A robot's hollow lower arm has a round window at the elbow, through which fitters reach the screws of the joint. It needs a lid.

The window is about 127 mm across. Round it the arm has a recess, 153 mm across and 3 mm deep, with four M5 threads equally spaced on a 140 mm circle. Hoses pass close outside, so the lid itself must not stand above the arm's face; low screw heads may.

The arm is kept under clean air at up to 12 kPa and must stay tight in a paint booth with solvent vapour. Flange sealant is allowed. The lid comes off only for work on the joint, and bare hands will hold it. 200 a year.

Air pressure pushes on the lid with 0.012 × π/4 × 127² = 152 N, or 38 N a screw, so strength decides little. What counts is a flat edge that holds its bead of sealant between screws 99 mm apart.

A plain disc of 3 mm S235 does that. It bows by about 0.02 mm at full pressure and lies flush in the recess. At 152 mm across it has 0.5 mm of play all round, so it drops in without fitting. About 12 mm of its rim rests on the arm, wide enough for the sealant, the four 5.5 mm holes and two M6 threads.

A plain disc couldn't be lifted out again without damage: it is flush, the gap round it is only 0.5 mm, and the sealant holds it down. So the lid has two M6 threads through it, opposite each other on the 140 mm circle and midway between screws. Screws turned into them press on the floor of the recess and raise the lid; the bead of sealant runs inside all six holes.

It is laser-cut complete with its holes, and only the two M6 threads are tapped afterwards. Tumbling takes off the sharp edges for the fitter's hands, and paint protects it in the booth. The two threads are plugged while the lid is painted, and filled with silicone-free grease once it is fitted, so that overspray doesn't clog them.

CAD program (build123d, mm):

```python
"""Elbow cap."""

import math
from typing import NamedTuple
from build123d import *

CLEARANCE = {3: 3.4, 4: 4.5, 5: 5.5, 6: 6.6, 8: 9, 10: 11, 12: 13.5, 16: 17.5, 20: 22}
COUNTERBORE = {3: 6, 4: 8, 5: 10, 6: 11, 8: 14}
LEAD = 0.5
DOWN = (0, 0, -1)
FOOT = (Align.CENTER, Align.CENTER, Align.MIN)


class Holes(NamedTuple):
    """Equal holes that start at points and run along way. kind: drill, tap, ream, gauge (reamed to its floor), bore (a milled seat) or land (a faced pad)."""

    kind: str
    points: list
    way: tuple
    d: float
    depth: float
    through: bool = True
    pitch: float = 0
    seat: tuple = (0, 0)  # counterbore, across and deep

    def on(self, place):
        """The same holes, where their own frame lies at place."""
        turn = Location((0, 0, 0), place.orientation)
        return self._replace(points=[spot(place, p) for p in self.points], way=spot(turn, self.way))

    def places(self, sink=0):
        """Where a screw's head bears, or so much deeper."""
        way = Vector(self.way)
        return [Plane(Vector(p) + way * (self.seat[1] + sink), z_dir=-way).location for p in self.points]

    @property
    def drilled(self):
        """A blind thread or reamed hole is drilled deeper than it is finished."""
        return self.depth + (0 if self.through else {"tap": 3 * self.pitch, "ream": 1}.get(self.kind, 0))


def spot(place, p=(0, 0, 0)):
    return tuple(round(v, 10) for v in (place * Pos(*p)).position)


def polar(r, angle, z=0):
    return r * math.cos(math.radians(angle)), r * math.sin(math.radians(angle)), z


def circle(pcd, count, z, start=0):
    return [polar(pcd / 2, start + 360 * k / count, z) for k in range(count)]


def clear(points, way, m, depth, sunk=0):
    return Holes("drill", points, way, CLEARANCE[m], depth, seat=(COUNTERBORE[m], sunk) if sunk else (0, 0))


def cut_holes(*groups):
    """Cuts the holes from the piece that is being built."""
    for h in (g for g in groups if g.points):
        r, out = h.d / 2, 1 if h.through else 0
        rim = [(h.seat[0] / 2, 0), (h.seat[0] / 2, -h.seat[1]), (r, -h.seat[1])] if h.seat[0] else [(r, 0)]
        if h.kind == "bore":
            rim = [(r + LEAD, 0), (r, -LEAD)]
        core = r - (h.pitch / 2 if h.kind == "tap" else 0.1)
        floor = [(r, -h.depth - out)] + ([(core, -h.depth), (core, -h.drilled)] if h.drilled > h.depth else [])
        outline = [(0, 0), *rim, *floor, (0, floor[-1][1] - 0.3 * h.d * (h.kind == "drill" and not h.through))]
        tool = Solid.revolve(Face(Wire.make_polygon([(x, 0, z) for x, z in outline])), 360, Axis.Z)
        add([tool.moved(Plane(p, z_dir=-Vector(h.way)).location) for p in h.points], mode=Mode.SUBTRACT, clean=False)


CAP_T = 3
ELBOW_CAP = (152, 128, 140, 4)


def cap_holes(cap):
    return clear(circle(cap[2], cap[3], CAP_T, 180 / cap[3]), DOWN, 5, CAP_T)


def jack_threads(cap):
    """Two M6 threads, midway between screws: screws turned into them raise the cap off its sealant."""
    return Holes("tap", circle(cap[2], 2, CAP_T), DOWN, 6, CAP_T, pitch=1)


cap = ELBOW_CAP

with BuildPart() as p:
    Cylinder(cap[0] / 2, CAP_T, align=FOOT)
    cut_holes(cap_holes(cap), jack_threads(cap))

result = p.part
```
